The hollow end of a grinder's turning handle has to be closed for good, flush and without a crevice for fat. The same part gives the handle its outer bearing.

Measure inward from the handle's outer end. The handle is polypropylene. Its round cavity is 25.4 mm across at the end and tapers evenly to 23.6 mm at 31.8 mm deep, where ribs stop you. A steel pin's head, 19 mm across and 6 mm long, sits between 25.4 and 31.4 mm deep. The handle spins on it and floats 0.4 mm either way.

Of a 200 N push on the handle, about 130 N reaches this head. The handle goes through hot washing water. 20,000 a year.

To weld to the handle the cap must be the same plastic, so it's injection moulded in polypropylene and joined by ultrasound. That closes the seam with no screw or glue.

Its outside follows the cavity's taper for the full 31.8 mm, down to the ribs, which puts the skirt around the pin's head. A 3 mm end wall sits flush with the handle.

Over the outer 2.5 mm, the rim is moulded 0.25 mm outside that taper all round, which makes it 25.9 mm across at the end. A cap that only matched the cavity would have no spare plastic to melt into the seam, and couldn't be relied on to weld. The larger rim first rests on the handle's mouth, with the cap 2.5 mm proud, and melts as the cap is pressed home.

The skirt's bore is about 19.4 mm at the head, leaving 0.2 mm all round for running. It narrows slightly toward the closed end, so the core draws out, and flares over the last 0.5 mm to guide it over the head. The end wall lies over 20 mm beyond the head, so the handle's float never brings them together.

CAD program (FreeCAD, mm):

```python
"""Grip cap. Welded flush into the grip's end; its skirt runs on the pin's head.

Z runs outward from the grip's crank end, so the outer end is at Z = 111 and depths count down from there.
"""

import math

import FreeCAD as App
import Part
from FreeCAD import Vector

GRIP_L = 111
GRIP_NECK = 25
GRIP_D = 31
GRIP_PLAY = 0.4
GRIP_WALL = 2.8
GRIP_FLOOR = 4
CAP_T = 3
CAP_SHEAR = 0.25  # the rim is moulded this much over the grip's hollow, all round
CAP_SHEAR_L = 2.5
GRIP_PIN_L = 80
GRIP_PIN_HEAD = 19
CAP_Z = GRIP_PIN_L - 2 * GRIP_PLAY

# The outside follows the grip's tapered hollow
neck_r = GRIP_NECK / 2 - GRIP_WALL
end_r = GRIP_D / 2 - GRIP_WALL
skirt_r = neck_r + (end_r - neck_r) * (CAP_Z - GRIP_FLOOR) / (GRIP_L - GRIP_FLOOR)

# The larger rim starts here, and melts as the cap is welded in
rim_z = GRIP_L - CAP_SHEAR_L
rim_r = neck_r + (end_r - neck_r) * (rim_z - GRIP_FLOOR) / (GRIP_L - GRIP_FLOOR)

r = (GRIP_PIN_HEAD + GRIP_PLAY) / 2
top_r, top_z = r - 0.2, GRIP_L - CAP_T
mouth_r, mouth_z = r + 0.05, CAP_Z + 0.5

# Rounding between the skirt's leaning wall and the lid
round_r = 0.8
lean = math.atan2(mouth_r - top_r, top_z - mouth_z)
half = (math.pi / 2 + lean) / 2
setback = round_r / math.tan(half)

arc_start = Vector(top_r - setback, 0, top_z)
arc_mid = Vector(
    top_r - setback + round_r * math.cos(half),
    0,
    top_z - round_r + round_r * math.sin(half),
)
arc_end = Vector(top_r + setback * math.sin(lean), 0, top_z - setback * math.cos(lean))
rounding = Part.Arc(arc_start, arc_mid, arc_end).toShape()

outline = Part.makePolygon([
    arc_end,
    Vector(mouth_r, 0, mouth_z),
    Vector(r + 0.5, 0, CAP_Z),
    Vector(skirt_r, 0, CAP_Z),
    Vector(rim_r, 0, rim_z),
    Vector(rim_r + CAP_SHEAR, 0, rim_z),
    Vector(end_r + CAP_SHEAR, 0, GRIP_L),
    Vector(0, 0, GRIP_L),
    Vector(0, 0, top_z),
    arc_start,
])

profile = Part.Face(Part.Wire([rounding] + outline.Edges))
cap = profile.revolve(Vector(0, 0, 0), Vector(0, 0, 1), 360)

result = cap
Part.show(result)
```
